A 69 kg robot hangs by a 33.4 mm pipe, caught in the crotch between a mast and a slanting stub. This part ties the two tubes together on one side (a second plate does so on the other) and carries the sprung hook that shuts the pipe in and bears the robot's weight. Coordinates are from the mast's centre line and the hinge below it.

- The mast is 25 mm wide and ends at 282 mm. It has 5.2 mm holes at (0, 274), (0, 240), (0, 224), (6.5, 115) and (6.5, 101).
- The stub, 25 mm wide, starts at (12.5, 113) and rises at 42°. Its 5.2 mm holes are 9, 21.7, 34.4 and 47.1 mm along it. The holes in both tubes take 5 mm steel blind rivets with 10 mm heads.
- The pipe slides down the stub to (29.2, 167.3).
- A 3 mm rope leaves the mast on its centre line, through a slot from 125 to 215 mm, and slants out and down. Within 10 mm of the mast's face it lies between about 80 and 207 mm as the arm swings.
- The hook turns on a pin at (38, 238.8), 12.03 mm across to press into a 12 mm bore. It has an M5 stop at (28.9, 212.3) and an M5 spring post at (2, 257).
- One a year.

The robot hangs below the pipe, so the pipe pushes away from the hinge, onto the hook. The tie must be stiff in its own plane, and it must also hold the hook's pin, which stands out on one side only. Both suit a thick plate: 10 mm 6061, laser cut, bored for the pin and tapped. The thickness gives the pressed pin 10 mm of grip and the two M5 holes full threads.

With the load along the mast, the hook stands as a strut 7° off it and pushes the pin with 677 / cos 7° = 682 N, 38 mm from the mast's centre line. The other plate takes no share of that at the pin. If the three upper mast rivets bore it alone, the worst would see about 580 N; a 5 mm steel blind rivet holds over 2 kN in shear.

In the crotch the outline follows the tubes' edges, so the pipe seats on tube and plate together. The head above it clears the pipe's path along the stub by about 5 mm. Beside the rope the edge stays 2.5 mm from the centre line, 1 mm clear of the rope. That leaves only 1.4 mm of metal beside the two lower mast holes, a weak spot I accept because seven other rivets hold the plate. The 10 mm heads of those two rivets would also overhang the edge by 1 mm, and so touch the rope as it swings past. Once set, and before the rope goes in, both heads are therefore filed back by 1 mm, flush with the edge, and smoothed. That keeps the rope's 1 mm of clearance, and leaves 1.4 mm of head beside the hole.

The model, in build123d:

```python
"""Hook bracket. Ties stub and mast together on the side of the rope, and carries the hook."""

import math
from build123d import *

def polar(radius, angle, centre=(0, 0)):
    return centre[0] + radius * math.cos(math.radians(angle)), centre[1] + radius * math.sin(math.radians(angle))


def heading(a, b):
    return math.degrees(math.atan2(b[1] - a[1], b[0] - a[0]))


TUBE_H = 25
PITCH = 12.7  # hole grid of the tubes
BOLT_HOLE = 5.2
TAPPED = 5
CORNER = 3  # corners of the outline that bring no radius of their own
PIN_D = 12
STUB_ROOT = (TUBE_H / 2, 113)
STUB_ANGLE = 42
STUB_RIVETS = [9 + k * PITCH for k in range(4)]
CAGE_PIPE = 33.4  # the 1 inch pipe that the robot hangs by; it slides down the stub into the crotch, where a sprung hook shuts it in
CAGE_SEAT = polar(CAGE_PIPE / 2 / math.sin(math.radians(45 - STUB_ANGLE / 2)), 45 + STUB_ANGLE / 2, (TUBE_H / 2, STUB_ROOT[1] + TUBE_H / 2 / math.cos(math.radians(STUB_ANGLE))))
HOOK_T = 10
HOOK_ANGLE = -97
HOOK_SWING = 24
HOOK_PIVOT = polar(-72, HOOK_ANGLE, CAGE_SEAT)
HOOK_STOP = (28, HOOK_ANGLE - HOOK_SWING / 2)
HOOK_SPRING_POST = (2, 257)
HOOK_HEAD = [(TUBE_H / 2, 192, 10), (38, 204, 10), (52, 232, 10), (52, 252, 10), (TUBE_H / 2, 282, 10), (-8, 282), (-8, 218), (2.5, 210), (2.5, 92), (14, 92)]
HOOK_RIVETS = [(0, 274), (0, 240), (0, 224), (6.5, 115), (6.5, 101)]  # the last two heads are filed flush with the edge, clear of the rope


def joined(arcs):
    """A face from corner arcs (start, middle, end) and the straight lines between them."""
    edges = []
    for (a, m, b), (following, _, _) in zip(arcs, arcs[1:] + arcs[:1]):
        if math.dist(a, b) > 1e-6:
            edges.append(Edge.make_three_point_arc(a, m, b))
        if math.dist(b, following) > 1e-6:
            edges.append(Edge.make_line(b, following))
    face = Face(Wire(edges))
    return face if face.normal_at().Z > 0 else -face


def rounded(points, radius=CORNER):
    """A polygon with rounded corners; a point may bring its own radius."""
    arcs = []
    for before, p, after in zip(points[-1:] + points[:-1], points, points[1:] + points[:1]):
        r, a, b = p[2] if len(p) > 2 else radius, heading(p, before), heading(p, after)
        half = ((b - a + 180) % 360 - 180) / 2
        leg, deep = r / abs(math.tan(math.radians(half))), r / abs(math.sin(math.radians(half))) - r
        arcs.append((polar(leg, a, p), polar(deep, a + half, p), polar(leg, b, p)))
    return joined(arcs)


def disc(diameter, at=(0, 0)):
    return Face(Wire.make_circle(diameter / 2, Plane((*at, 0))))


def boss(faces, start, end, plane=Plane.XY, mode=Mode.ADD):
    """Extrudes flat faces between two levels over a plane."""
    faces = faces if isinstance(faces, list) else [faces]
    extrude([f.moved(plane.offset(start).location) for f in faces], amount=end - start, dir=plane.z_dir, mode=mode)


def pocket(faces, start=-100, end=100, plane=Plane.XY):
    boss(faces, start, end, plane, Mode.SUBTRACT)


def drill(points, diameter, start=-100, end=100, plane=Plane.XY):
    pocket([disc(diameter, p) for p in points], start, end, plane)


def stub_point(along, across=0):
    return polar(across, STUB_ANGLE + 90, polar(along, STUB_ANGLE, STUB_ROOT))


HOOK_STOP_AT = polar(*HOOK_STOP, HOOK_PIVOT)

jaw = STUB_RIVETS[-1] + 11
with BuildPart() as bracket:
    boss(rounded(HOOK_HEAD + [stub_point(jaw, -TUBE_H / 2), stub_point(jaw, TUBE_H / 2), stub_point(TUBE_H / 2 * math.tan(math.radians(STUB_ANGLE)), TUBE_H / 2)]), 0, HOOK_T)
    drill([HOOK_PIVOT], PIN_D)
    drill(HOOK_RIVETS + [stub_point(s) for s in STUB_RIVETS], BOLT_HOLE)
    drill([HOOK_STOP_AT, HOOK_SPRING_POST], TAPPED)

result = bracket.part
```
